Design the hollow motor shaft of a sealed robot joint. Heights count from its output end: a 22 mm lip seal runs at 2 to 3 mm; a gear's wave generator sits from 4.5 to 18.5, bored 24 mm with flats 23.44 apart and counterbored 28.5 x 2.4 at its lower end; a 25 mm lip seal lies from 41.7 to 45.7; ball bearings 25 x 37 x 7 start at 46 and 83; a rotor with a 28 mm bore fills 55 to 80; a brake disc, bored 24.5 with flats 23.56 apart, lies at 95 to 98; an encoder ring bored 24.5, with a radial set screw, caps the end at 113.5. A 17 mm cable tube passes through and turns at another speed. The shaft carries up to 2.6 N·m at 3,030 rpm, with grease at the output end. We need 1,500 a year.

Torque hardly matters: 2.6 N·m on a tube only 23.4 mm across, the width over the flats, is 2.2 MPa. So the bore can be 20 mm, which leaves 1.5 mm round the cable tube. Two seal lips and two bearings decide the material: 42CrMo4, turned, with the flats milled, then hardened and ground on its seats.

The bearing seats are 25.012 mm for a light press. The seal's track in front is 24.95, so the front bearing slides over it and is pressed only along its last 7 mm. A 29.8 mm collar stops the rotor at 55 mm; its seat of 27.94 leaves 0.03 a side for adhesive.

Flats 23.4 apart drive the wave generator. It is held between the step at 18.5 mm and a snap ring, whose groove is 23.2 mm across and still leaves 1.6 mm of wall. Flats 23.5 apart at the other end drive the brake disc and give the encoder ring's set screw a seat.

CAD program (FreeCAD, mm):

```python
"""Large motor shaft. The brief's heights count from its output end, which lies at z = -77.5 here."""

import FreeCAD as App
import Part
from FreeCAD import Vector

LEAD, EDGE = 0.5, 0.3  # lead-in chamfer, broken edge
SLIP, BOND, RUN_GAP = 0.02, 0.03, 0.5  # a side: pilots, bonded seats; between links that turn
GRIP = 0.006

BEARING_WIDTH = 7
END_TURN = 5
PLATE_PILOT = 3
PLATE_THICK = 7
CAM_GROOVE = (0.4, 1.3)
CAM_LAND = 1.2
CARRIER_HEIGHT = 24.5
DECK = 2.5

# The origin is where the neck's axis (+x) meets the joint's; the cap is at +z, the output at -z.
seam_depth = 12
out = 68  # to the mouth of the socket on the output
web = 6  # of the output flange
rigid = (85, 10, 77)  # rigid ring: diameter, width, bolt circle
cross = (110, 89, 67, 24, 102)  # crossed roller bearing: outside, roller circle, bore, width, bolt circle
brim = 3
shaft = 25
inner_seal = (22, 28, 4)  # between motor shaft and output flange: bore, outside, width
stator = (85, 55, 25)  # outside, bore, stack
wells = (4, PLATE_PILOT)  # ring pockets for the end turns: depth in the housing's floor, in the brake plate

foot = -out - seam_depth
rigid_z = foot + web
inner_z = rigid_z + rigid[1]
brim_z = inner_z + cross[3]
gear_z = brim_z + brim
cam_z = rigid_z + 1
cam_top = inner_z + 5
cam_seat = shaft - 1
cam_flats = cam_seat - 0.6
cam_groove = (cam_seat - 2 * CAM_GROOVE[0], cam_z + CAM_LAND, cam_z + CAM_LAND + CAM_GROOVE[1])  # diameter, from z, to z
floor = gear_z + 12.5
front_z = floor - BEARING_WIDTH
stack_z = floor - wells[0] + END_TURN + 1
winding_top = stack_z + stator[2] + END_TURN
rear_z = winding_top + 1 - wells[1]
belt = rear_z + PLATE_PILOT
brake_z = belt + PLATE_THICK
nose_z = rigid_z - inner_seal[2] + RUN_GAP
reader_z = brake_z + CARRIER_HEIGHT
deck_z = reader_z - DECK
shaft_top = deck_z - 1.5
shaft_end = shaft - 0.5
flats = shaft - 1.5


def broken(points):
    """The corners of a profile; a third number chamfers that corner."""
    corners = []
    for before, here, after in zip(points[-1:] + points[:-1], points, points[1:] + points[:1]):
        at = Vector(here[0], 0, here[1])
        if len(here) > 2:
            for other in (before, after):
                along = Vector(other[0], 0, other[1]) - at
                along.normalize()
                corners.append(at + along * here[2])
        else:
            corners.append(at)
    return corners


def section(outside, inside):
    """A half section about z. Both sides are (radius, z), listed upward."""
    corners = broken([*outside, *reversed(inside)])
    return Part.Face(Part.makePolygon(corners + corners[:1]))


def ground_seats():
    """Diameter, from z, to z: the inner seal's track, wave generator, shaft seal's track (which the bearing slips over), front and rear bearing."""
    seat = shaft + 2 * GRIP
    return [(inner_seal[0], nose_z, cam_z), (cam_seat + 2 * GRIP, cam_z, cam_top), (shaft - 0.05, cam_top, front_z),
            (seat, front_z, floor), (seat, rear_z, brake_z)]


def motor_shaft_profile():
    nose, cam, track, front, rear = (d / 2 for d, *_ in ground_seats())
    end, rotor, stop, eye = shaft_end / 2 - SLIP, shaft / 2 + 1.5 - BOND, shaft / 2 + 2.4, inner_seal[0] / 2 - 1
    outside = [(nose, nose_z, LEAD), (nose, cam_z), (cam, cam_z, EDGE), (cam, cam_top), (cam + EDGE, cam_top), (track, cam_top + 1), (track, front_z - EDGE),
               (front, front_z), (front, floor), (rotor, floor), (stop, floor + 1), (stop, stack_z), (rotor, stack_z), (rotor, rear_z, EDGE),
               (rear, rear_z), (rear, brake_z - EDGE), (end, brake_z), (end, shaft_top, EDGE)]
    return outside, [(eye, nose_z), (eye, shaft_top)]


part = section(*motor_shaft_profile()).revolve(Vector(0, 0, 0), Vector(0, 0, 1), 360)

groove_floor, z0, z1 = cam_groove
groove = Part.makeCylinder(shaft, z1 - z0, Vector(0, 0, z0)).cut(
    Part.makeCylinder(groove_floor / 2, z1 - z0 + 2, Vector(0, 0, z0 - 1)))
part = part.cut(groove)

for z, across in ((cam_top - 30, cam_flats), (brake_z + 1, flats)):
    for x in (-across / 2 - 4, across / 2):
        part = part.cut(Part.makeBox(4, shaft, 30, Vector(x, -shaft / 2, z)))

result = part.removeSplitter()
Part.show(result)
```
